- Presses one end of a toothed belt into a grooved plate, so that its teeth cannot climb out under load.
- Datum: middle of the gripped length, on the belt's land plane, which is also the grooved plate's top.
- Belt: 25 wide, its back 1.5 thick above the datum, gripped over 65 mm (13 teeth).
- M4 screws from above at 17 either side of the belt's middle and ±11.5 along it. They pass through the grooved plate into the carriage.
- A second clamp has its centre 65 mm further along the belt.
- Fixed cover ribs pass 11.5 above the datum, between 11 and 21 mm from the middle. Screw heads must clear them too.
- Belt pull up to 1,087 N. Indoors.
- 1,000 a year.

The clamp has to squeeze the belt by a set amount, whatever the fitter does with the key. A channel 25.6 wide and 1.2 deep runs along the underside, and the belt's back is 1.5 thick. When the two side feet land on the grooved plate, the belt is pressed by 0.3 mm and no more.

The piece is milled from 6061-T6 flat bar, 44 × 64 × 7.5 mm. At 64 long it covers all 13 teeth and leaves 1 mm to its neighbour. The feet are 9.2 wide, enough for the 4.5 mm screw holes beside the belt.

Above the channel 6.3 mm of metal remains to carry the pressure across. The 7.5 mm total leaves 4 mm under the cover's ribs for low screw heads.

The model, in CadQuery:

```python
"""Belt clamp."""

import cadquery as cq

CLEAR = {3: 3.4, 4: 4.5, 5: 5.5}


def four(a, b):
    """The corners of a rectangle about the origin."""
    return [(-a, -b), (a, -b), (a, b), (-a, b)]


AXIS_Z = 39
BELT_PITCH = 5
BELT_BACK = 1.5
PULLEY_D = 37
CLAMP_W, CLAMP_TEETH, CLAMP_TOP, CLAMP_SQUEEZE, CLAMP_CHANNEL = 44, 13, 65, 0.3, 25.6
GRIP_L = CLAMP_TEETH * BELT_PITCH
CLAMP_L = GRIP_L - 1
CLAMP_HOLES = four(17, 11.5)
BELT_Z = AXIS_Z + PULLEY_D / 2

channel = cq.Workplane("XY").box(
    CLAMP_CHANNEL, 2 * CLAMP_L, BELT_BACK - CLAMP_SQUEEZE, centered=(True, True, False)
)

plate = (
    cq.Workplane("XY")
    .box(CLAMP_W, CLAMP_L, CLAMP_TOP - BELT_Z, centered=(True, True, False))
    .edges("|Z")
    .fillet(1)
    .cut(channel)
    .faces(">Z")
    .workplane(origin=(0, 0, 0))
    .pushPoints(CLAMP_HOLES)
    .hole(CLEAR[4])
)

result = plate
```
